- Joins a motor's outer magnet ring to the sun gear of a wheel hub. 400 a year, four per vehicle.
- Datum: the magnet ring's inboard face; z outboard.
- Magnet ring: steel, 150 outside, z 0 to 20, bonded in.
- Sun gear: flange face at z 27.5, pilot 35 across, four M3 on radius 22.
- Runs at up to 4,200 rpm with 10.8 N m at peak.
- Still parts inside: windings to z 26, a brake to z 26.5.
- Round it turns the wheel, slower and the other way: its shell is 167 inside, a cover's rim ends at z 1, and a grease shield begins at z 31, with screw heads on radius 76.3 that reach down to z 30.85.
- The hub is sealed; moving its air helps to cool the windings. Air outside up to 60 °C.

There are only 4.5 mm between the brake and the grease shield, so the web is 2.5 thick, from z 27.5 to 30, with 1 mm free on each side, and 0.85 under the shield's screw heads. The screws are countersunk flush for the same reason.

I turn it from 6061: light, and with magnet seat and pilot bore cut in one chucking, so the ring runs true in a small air gap. The ring seats against a shoulder at z 20. The wall round it is only 1.5, because the steel ring carries its own centrifugal load. It starts at z 3, 2 clear of the cover's rim, and its outside of 153 leaves 7 to the shell.

Four windows between radius 30 and 66 take weight out and leave spokes 12 wide, which stir the air against the shell. At peak each spoke passes 10.8 / 0.066 / 4 = 41 N. Bent over its 36 mm length, that is 25 MPa. The spokes end at the sun gear's screws, so the torque goes straight into the flange.

CAD program (CadQuery, mm):

```python
"""Rotor bell. Carries the magnet ring on the sun gear's flange; its spokes stir the air in the hub.

The magnet ring's inboard face, the brief's z 0, is z = 50 here.
"""

import math
import cadquery as cq

CLEAR = {3: 3.4, 4: 4.5, 5: 5.5, 6: 6.6, 8: 9, 14: 15}
SINK = {3: 7.2, 4: 9.2, 5: 11.4}
EDGE = 0.5  # lead-in chamfers
BOND = 0.05  # glue line
STACK = 20
STACK_Z = 50
ROTOR_R = 75
STACK_END = STACK_Z + STACK
BELL_WALL, BELL_START, BELL_Z, BELL_T, BELL_WINDOWS, BELL_SPOKES, BELL_SPOKE_W = 1.5, 53, 77.5, 2.5, (30, 66), 4, 12
SUN_PILOT_R = 17.5
SUN_SCREW_R = 22


def polar(r, angle):
    return r * math.cos(math.radians(angle)), r * math.sin(math.radians(angle))


def spots_round(r, count, start=0):
    return [polar(r, start + 360 / count * k) for k in range(count)]


BELL_R, BELL_END = ROTOR_R + BELL_WALL, BELL_Z + BELL_T
BELL_BORE = [(ROTOR_R + EDGE, BELL_START), (ROTOR_R + BOND, BELL_START + EDGE), (ROTOR_R + BOND, STACK_END), (ROTOR_R - 1, STACK_END), (ROTOR_R - 1, BELL_Z), (SUN_PILOT_R + 0.01, BELL_Z), (SUN_PILOT_R + 0.01, BELL_END)]
SUN_SCREW_SPOTS = spots_round(SUN_SCREW_R, BELL_SPOKES, 45)


def bell_window():
    """The window on +x, between two spokes."""
    r0, r1 = BELL_WINDOWS
    a0, a1 = [180 / BELL_SPOKES - math.degrees(math.asin(BELL_SPOKE_W / 2 / r)) for r in BELL_WINDOWS]
    return (
        cq.Workplane("XY", origin=(0, 0, BELL_Z))
        .moveTo(*polar(r0, -a0))
        .lineTo(*polar(r1, -a1))
        .threePointArc((r1, 0), polar(r1, a1))
        .lineTo(*polar(r0, a0))
        .threePointArc((r0, 0), polar(r0, -a0))
        .close()
        .extrude(BELL_T)
        .edges("|Z")
        .fillet(6)
    )


bell = (
    cq.Workplane("XZ")
    .polyline([*BELL_BORE, (BELL_R, BELL_END), (BELL_R, BELL_START)])
    .close()
    .revolve(360, (0, 0, 0), (0, 1, 0))
)

window = bell_window()
for k in range(BELL_SPOKES):
    bell = bell.cut(window.rotate((0, 0, 0), (0, 0, 1), 360 / BELL_SPOKES * k))

result = (
    bell.copyWorkplane(cq.Workplane("XY", origin=(0, 0, BELL_END)))
    .pushPoints(SUN_SCREW_SPOTS)
    .cskHole(CLEAR[3], SINK[3], 90)
)
```
